Close the underside of a contact housing inside a C13 connector, so that PVC moulded around it at about 20 MPa cannot get in.

Origin: centre of the connector's face, y rearward, earth up. The housing's flat underside lies at z −5.3, 21 mm wide, from y 1.5 to 24.5; its rear face leans forward by 3° from there. Three pockets rise from it at x ±7 and 0, with pin axes at z −2 and +2 respectively. They are 3.7 mm wide from y 5 back, and 4.7 mm from y 5 to 10, with 0.5° of draft.

About its axis each contact reaches down to −2.3 mm. Its rear edges stand at y 15.8; give them 0.2 mm of play and back them against 17 N. Its crimp lies above +1.7 mm. Behind it a 2.1 mm core runs out at +2.5 mm, in a half-round housing seat of 2 mm, from y 22.

Keep above z −7.2. One per connector, 1,000,000 a year.

The cap has to close three pockets, stop three contacts and seal three cores. One injection moulding in PBT-GF30 V0 does it: a plate 20 mm wide and 1.2 mm thick, with a stepped plug for each pocket.

The plugs are 0.03 mm wider than the pockets, so they press in, and they back the housing's thin walls against the melt. Each plug starts low, 0.2 mm under the contact. At y 16 it steps up to 1.2 mm above the pin's axis, which leaves the 0.2 mm of play and stays below the crimp. The jaws' two edges, 0.4 mm thick, meet it over 3.5 mm of height: 17 / (2 × 0.4 × 3.5) = 6 MPa.

At y 22 the plug rises to the core's middle, with a half-round seat of 2 mm that squeezes the 2.1 mm insulation.

The tall plugs are hollow from below, with walls of about 1.2 mm, and the PVC keys into them. The rear follows the housing's 3° lean. The mould parts at the plate's inner face and needs no side action.

The model, in FreeCAD:

```python
"""Housing cap."""

from math import radians, tan
import FreeCAD as App
import Part
from FreeCAD import Vector

DRAFT = 1
CORE_DRAFT = 0.5
SHUT_OFF = 3
PIN_PITCH = 14
EARTH_OFFSET = 4
POLES = [(-PIN_PITCH / 2, -EARTH_OFFSET / 2), (0, EARTH_OFFSET / 2), (PIN_PITCH / 2, -EARTH_OFFSET / 2)]
SLOT_H = 5
BARREL_L = 3.2
CHANNEL_END = 15.8
NECK_L = 1.7
CONTACT_BARREL_Y = CHANNEL_END + NECK_L
FACE_T = 1.5
HOUSING_END = 24.5
POCKET_Y = 5
POCKET_W = 3.7
END_PLAY = 0.2
BAY_W = 4.7
BAY_END = 10
CAP_W = 20
CAP_T = 1.2
PLUG_H = 0.8
PLUG_FIT = 0.03
STOP_TOP = 1.2
HOLLOW_W, HOLLOW_WALL = 1.4, 1.2
SEAL_L, SEAL_D = 2.5, 2  # housing and cap squeeze each core's insulation, which shuts the melt out
CORE_Z = SLOT_H / 2
SEAL_Y = HOUSING_END - SEAL_L
RIM_Z = -EARTH_OFFSET / 2 - SLOT_H / 2 - PLUG_H
X_AXIS = Vector(1, 0, 0)


def drafted_block(width, length, height, draft):
    """A block centred on the origin's XY plane, whose four sides lean in towards its top."""
    x, y = width / 2, length / 2
    inset = height * tan(radians(draft))
    # a wedge narrows along Y, so it is turned to stand along Z
    wedge = Part.makeWedge(-x, 0, -y, -y + inset, -x + inset, x, height, y, y - inset, x - inset)
    return wedge.rotated(Vector(0, 0, 0), X_AXIS, 90)


def upright(x, width, front, back, top):
    """A drafted block that stands on the plane where the cap meets the housing."""
    block = drafted_block(width, back - front, top - RIM_Z, CORE_DRAFT)
    return block.translated(Vector(x, (front + back) / 2, RIM_Z))


def seals():
    """The round seats of the three cores, half in the housing and half in the cap."""
    length = HOUSING_END - CONTACT_BARREL_Y - BARREL_L
    return Part.makeCompound(
        [
            Part.makeCylinder(SEAL_D / 2, length, Vector(x, HOUSING_END, CORE_Z + z), Vector(0, -1, 0))
            for x, z in POLES
        ]
    )


def cap_plate():
    plate = drafted_block(CAP_W, HOUSING_END - FACE_T, CAP_T, DRAFT)
    plate = plate.rotated(Vector(0, 0, 0), X_AXIS, 180)
    plate = plate.translated(Vector(0, (FACE_T + HOUSING_END) / 2, RIM_Z))
    long_edges = [
        e for e in plate.Edges if e.BoundBox.ZMax < RIM_Z - CAP_T / 2 and e.BoundBox.YLength > e.BoundBox.XLength
    ]
    return plate.makeChamfer(CAP_T / 2, long_edges)


def cap_hollows():
    """They core out the three stops and the earth's tall plug; the PVC keys into them."""
    rows = [(x, CHANNEL_END + END_PLAY, z + STOP_TOP) for x, z in POLES] + [(0, POCKET_Y, (EARTH_OFFSET - SLOT_H) / 2)]
    hollows = []
    for x, front, top in rows:
        hollow = upright(x, HOLLOW_W, front + HOLLOW_WALL, SEAL_Y + HOLLOW_WALL, top + CAP_T - HOLLOW_WALL)
        hollows.append(hollow.translated(Vector(0, 0, -CAP_T)))
    return hollows[0].multiFuse(hollows[1:]).removeSplitter()


def make_housing_cap():
    """A plate whose plugs are pressed into the pockets; each steps up to a stop behind the jaws, and to the core's seal."""
    cap = cap_plate()
    for x, z in POLES:
        cap = cap.fuse(upright(x, BAY_W + PLUG_FIT, POCKET_Y, BAY_END, z - SLOT_H / 2))
        for front, top in ((POCKET_Y, -SLOT_H / 2), (CHANNEL_END + END_PLAY, STOP_TOP), (SEAL_Y, CORE_Z)):
            cap = cap.fuse(upright(x, POCKET_W + PLUG_FIT, front, HOUSING_END, z + top))
        cap = cap.removeSplitter()
    # the rear face leans to lie flush with the housing's
    behind = Part.makeBox(2 * CAP_W, CAP_W, 2 * CAP_W, Vector(-CAP_W, HOUSING_END, RIM_Z - CAP_W))
    behind = behind.rotated(Vector(0, HOUSING_END, RIM_Z), X_AXIS, SHUT_OFF)
    return cap.cut(behind).cut(seals()).cut(cap_hollows()).removeSplitter()


result = make_housing_cap()
Part.show(result)
```
